In a 200 V servo motor, each side of a coil lies in half a slot. This piece parts it from the iron and from the coil next door. Datum: the motor's axis, tooth along x, z = 0 at the middle of the stack.

- Iron: tooth flank at y = 2.15; shoe's back at x = 19, its tip at y = 3.2; yoke at x = 25; stack from z = -20 to 20.
- The neighbour's half begins on a plane through the axis, 15° from x.
- Coil side: 5.7 mm along x and up to 3.2 mm thick; it is wound after this piece is in place, so the slot's open side must be closed afterwards.
- End turns cross the tooth at z = ±22.5.
- Creepage from wire to iron: at least 1.5 mm.
- Every tenth of a millimetre costs copper.
- Insulation class B, 130 °C; potted in resin.
- 2.4 million a year.

The piece must be thin, tough and closed round the turns. Polyester film of 0.15 mm does that. It is cut flat with a steel-rule die and folded hot over a form, with three folds.

The film runs down the shoe's back, along the tooth and up the yoke. The last panel is a flap that stays open for the winder, then closes over the turns along the middle of the slot. It lies 0.05 mm inside the 15° plane. The next coil has its own flap there, so two films part the coils.

The free edge at the shoe reaches y = 5, which is 1.8 mm past the iron's tip. With the way round the edge, creepage is about 2 mm. The liner is 44 mm long, so it stands 2 mm out of the stack at each end and stays under the end turns.

CAD program (CadQuery, mm):

```python
"""Slot liner."""

import math
import cadquery as cq

STACK = 40
TEETH = 12
TOOTH_W = 4.3
SHOE_X, YOKE_X = 19, 25  # the slot lies between these
LINER_T, LINER_LAP, LINER_TIP, FLAP_END, FLAP_CLEAR = 0.15, 2, 5, 19.3, 0.05


def lean(height, draft):
    return height * math.tan(math.radians(draft))


def liner_line(depth):
    """Down from the shoe's tip, along the tooth, up the yoke, and back along the middle of the slot.

    The depth is measured through the film, from its outer face."""
    half = 180 / TEETH
    shoe, yoke, tooth = SHOE_X + depth, YOKE_X - depth, TOOTH_W / 2 + depth
    inset = (FLAP_CLEAR + depth) / math.cos(math.radians(half))
    flap_end = FLAP_END + (depth - LINER_T / 2) * math.sin(math.radians(half))  # square to the flap
    return [(shoe, LINER_TIP), (shoe, tooth), (yoke, tooth), *((x, lean(x, half) - inset) for x in (yoke, flap_end))]


def make_slot_liner():
    """Film round one side of a coil, centred on z. The winder holds its creased flap open, and it closes over the turns."""
    outer, inner = liner_line(0), liner_line(LINER_T)
    height = STACK + 2 * LINER_LAP
    liner = (
        cq.Workplane("XY")
        .workplane(offset=-height / 2)
        .polyline(outer + inner[::-1])
        .close()
        .extrude(height)
    )
    for line, bend in ((outer, 2 * LINER_T), (inner, LINER_T)):
        for x, y in line[1:-1]:
            liner = liner.edges("|Z").edges(cq.selectors.NearestToPointSelector((x, y, 0))).fillet(bend)
    return liner


result = make_slot_liner()
```
